Where each arm of a farm drone leaves the body, there is a gap to close against dust and drizzle. Please design the piece that fills it.

The arm is an octagonal tube, 35 mm across flats with 5 mm corner radii, and passes squarely through a round 44 mm hole. The hole's wall is 2.5 mm thick and belongs to two plastic shells that meet at the arm's centre line. The arm is already in place when the upper shell comes down. An arm clamp stands 11 mm inside the wall's outer face; outside there is free room.

The shells must not rattle on the arm, nor carry its load. Sun, fertiliser dust, 10 to 50 °C. We need 4,000 a year.

The joint has to seal a split hole and give a little, so I mould it in EPDM, which stands sun and weather.

A plug 45 mm across sits in the 44 mm hole. The two shells squeeze it by 0.5 mm a side as they close, which seals their seam there as well. It reaches 6 mm in, past the 2.5 mm wall and well short of the clamp. The octagonal hole is 34.8 mm across flats, so it grips the arm lightly and can still be slid along it. About 4 mm of rubber remains at the octagon's corners, enough to keep the arm's movement off the shells.

Outside, a 50 mm flange, 3 mm thick, covers the hole's edge by 3 mm all round. Its outer edge is rounded by 2 mm. There is no undercut, so the mould opens straight along the arm.

The model, in OpenSCAD:

```openscad
// Arm collar.

$fn = 96;

SQUEEZE = 0.5;  // of rubber collars and plugs, a side
COLLAR_D = 50;
COLLAR_SEAT = 44;
COLLAR_T = 3;
COLLAR_L = 6;
TUBE_D = 35;
INNER_CORNER = 5;
eps = 0.01;

module octagon(across, corner) {
    offset(r = corner)
        rotate(22.5)
            circle(r = (across / 2 - corner) / cos(22.5), $fn = 8);
}

module collar_profile() {
    seat_r = COLLAR_SEAT / 2 + SQUEEZE;
    round_r = COLLAR_T - 1;

    polygon(concat(
        [[0, -COLLAR_L], [seat_r, -COLLAR_L], [seat_r, 0], [COLLAR_D / 2, 0]],
        [for (a = [0 : 5 : 90])
            [COLLAR_D / 2 - round_r + round_r * cos(a),
             COLLAR_T - round_r + round_r * sin(a)]],
        [[0, COLLAR_T]]
    ));
}

module collar() {
    difference() {
        rotate_extrude()
            collar_profile();
        translate([0, 0, -COLLAR_L - eps])
            linear_extrude(COLLAR_L + COLLAR_T + 2 * eps)
                octagon(TUBE_D - 0.2, INNER_CORNER);
    }
}

collar();
```
